- Closes the slot in a tap-off box's floor where a latch hook passes through, against dust and splashes (IP54). Four hooks a box, 10,000 boxes a year.
- Datum: the hook's shaft axis; x toward the side wall, z up, mm.
- Floor: top face at z −5.5. The slot is 2.6 wide and runs from x −10.5 out through the bend, ending at z −3.9 in the side wall. The wall's inner face is at x 6.5, and the bend's inside radius is 1.5.
- Hook: 2 thick. From z −5.5 to −3.5 it is a neck 9.5 wide, x −6.5 to 3. Above it the hook is up to 16.7 wide, below it up to 18.7.
- The hook is already in place when the seal goes in.
- It swings 20° about the shaft, every year or two.

A closed ring would have to stretch over a hook 16.7 mm wide to reach a 9.5 mm neck. So the seal is split: two equal pads slide in from either side of the hook and meet around the neck.

Each pad is 19.5 x 5 mm with a shallow notch. Together the notches make an opening of 8.6 x 1.1 mm, so the rubber presses on the 9.5 x 2 mm neck by 0.45 mm all round.

The neck is close below the shaft, so a 20° swing moves it little. It also tilts: its outer edge moves toward the wall by 1.5 mm at the pads' top and by (3 + 5.5 x sin 20°) / cos 20° - 3 = 2.2 mm at the floor. There it runs into the seam between the pads and parts them by the hook's 2 mm. EPDM rubber gives way by that much and comes back. At the neck's inner edge a gap of 1 mm opens meanwhile, but the hook swings only with the box's lid open.

The pads are 2 mm thick, which fills the neck's height and stands 0.4 mm above the end of the slot in the wall. They overlap the slot by 2.5 mm at its inner end and 3.7 mm along its sides, enough to glue them down. They are die-cut from sheet.

The pads' square ends do not fit the bend: its 1.5 mm radius cuts 0.6 mm into their lower corner, so they can ride up or stand off the wall, where they lap the slot by only 0.4 mm. So a 1 mm bead of elastic sealant, of a grade that bonds to EPDM, closes the pads' ends to the wall. It runs along the full 10 mm of both pads, then round each outer corner and 3 mm back along the pads' sides, down to the floor. If it stopped short of the corners, water could still run sideways behind or under the ends and get in there. The bead is laid from either side of the hook once both pads are in, so it is no part of the model below. The swung hook clears it by 1 mm: at the pads' top the neck's outer edge comes to x 3 + 1.5 = 4.5, and the bead starts at 6.5 - 1 = 5.5. But the pads part close by, which stretches the bead where it crosses their seam. So the sealant must be a soft one, and set before the hook first swings. Whether it then holds at the seam is still to be tried, on a first box.

The part in OpenSCAD (millimetres):

```openscad
// Hook seal. x = 0 is the shaft's axis and y = 0 the middle of the hook;
// z = 0 is the pad's underside, on the floor (z -5.5 in the brief).

$fn = 96;

BOX_W = 202;
BOX_T = 1.5;
SHAFT_X = 93;
HOOK_T = 2;
HOOK_SEAL = [19.5, 5];  // one half of a split pad
HOOK_SEAL_T = 2;
HOOK_SEAL_GRIP = 0.45;
HOOK_NECK = [-6.5, 3];
LEVER_OUT = BOX_W / 2 - BOX_T - SHAFT_X;

// Two of these close on a hook's neck from front and rear, once the hook is through the floor.
// A bead of sealant, laid at assembly, then closes their square ends to the wall.
module seal() {
    linear_extrude(HOOK_SEAL_T)
        difference() {
            translate([LEVER_OUT - HOOK_SEAL[0], 0])
                square(HOOK_SEAL);
            offset(delta = -HOOK_SEAL_GRIP)
                translate([HOOK_NECK[0], -HOOK_T / 2])
                    square([HOOK_NECK[1] - HOOK_NECK[0], HOOK_T]);
        }
}

seal();
```
